- Keeps a spur pinion from creeping off the keyed Ø19 shaft of a small servo motor.
- Datum: the shaft's end face, which has an M6 thread in its centre.
- The pinion's seat lies 1 mm beyond that face, round its Ø19 bore. On two of the three pinions it is the floor of a Ø25 recess. On the third it is the open end face, and from 2.5 mm beyond the datum the tooth tips of a neighbouring wheel run past, 12.75 mm from the shaft's axis.
- Spur teeth give no thrust. The M6 cap screw, with a Ø10 head, is secured by thread lock and can be drawn up lightly.
- Runs in grease at up to 5,000 rpm, so no loose burrs.
- 1,200 a year, one kind for all three pinions.

With no thrust to carry, a plain disc is enough. It is laser-cut from 3 mm S235, then tumbled, since a burr would end up in the gears.

Ø24 drops into the Ø25 recess with 0.5 mm to spare all round, and still bears on a ring at least 2 mm wide outside the bore, broken only by the keyway. The hole is Ø6.6 for the M6 screw. On the third pinion the plate clears the neighbouring wheel by 0.75 mm, and still by 0.45 mm if it sits off centre by the 0.3 mm of play round its screw. Because the shaft ends 1 mm short of the seat, the plate presses on the pinion and not on the shaft.

That gap also means the disc bends under the screw. At 2.5 kN of screw force the stress averages about 200 MPa across its middle, close to yield, and is higher at the hole's edge. So the thread lock keeps this screw in place, and it must not be drawn to its full strength.

CAD program (build123d, mm):

```python
"""Holding plate. z = 0 is the face on the pinion's seat, 1 mm beyond the shaft's end; z points away from the motor."""

import math
from build123d import *

CLEARANCE = {3: 3.4, 4: 4.5, 5: 5.5, 6: 6.6, 8: 9, 10: 11, 12: 13.5, 16: 17.5, 20: 22}
WAY = {"X": Vector(1, 0, 0), "Y": Vector(0, 1, 0), "Z": Vector(0, 0, 1)}
SHEET = {"X": Plane.YZ, "Y": Plane.XZ, "Z": Plane.XY}  # sketches read (y, z), (x, z) and (x, y)
CUT = Mode.SUBTRACT


def laid(axis, level, sketch):
    return Pos(WAY[axis] * level) * (SHEET[axis] * sketch)


def prism(axis, sketch, a, b, mode=Mode.ADD, taper=0):
    """Extrudes a sketch from level a to level b."""
    way = WAY[axis] * math.copysign(1, b - a)
    faces = [f if f.normal_at().dot(way) > 0 else -f for f in laid(axis, a, sketch).faces()]
    return extrude(faces, abs(b - a), dir=way, taper=taper, mode=mode)


def round_hole(d, at=(0, 0)):
    return Pos(*at) * Face(Wire.make_circle(d / 2))


PLATE_D = 24
PLATE_T = 3


def plate(sketch, thickness, *holes):
    """A flat piece on z = 0, less the sketches of its holes."""
    with BuildPart() as part:
        prism("Z", sketch, 0, thickness)
        for hole in holes:
            prism("Z", hole, 0, thickness, CUT)
    return part.part


result = plate(round_hole(PLATE_D), PLATE_T, round_hole(CLEARANCE[6]))
```
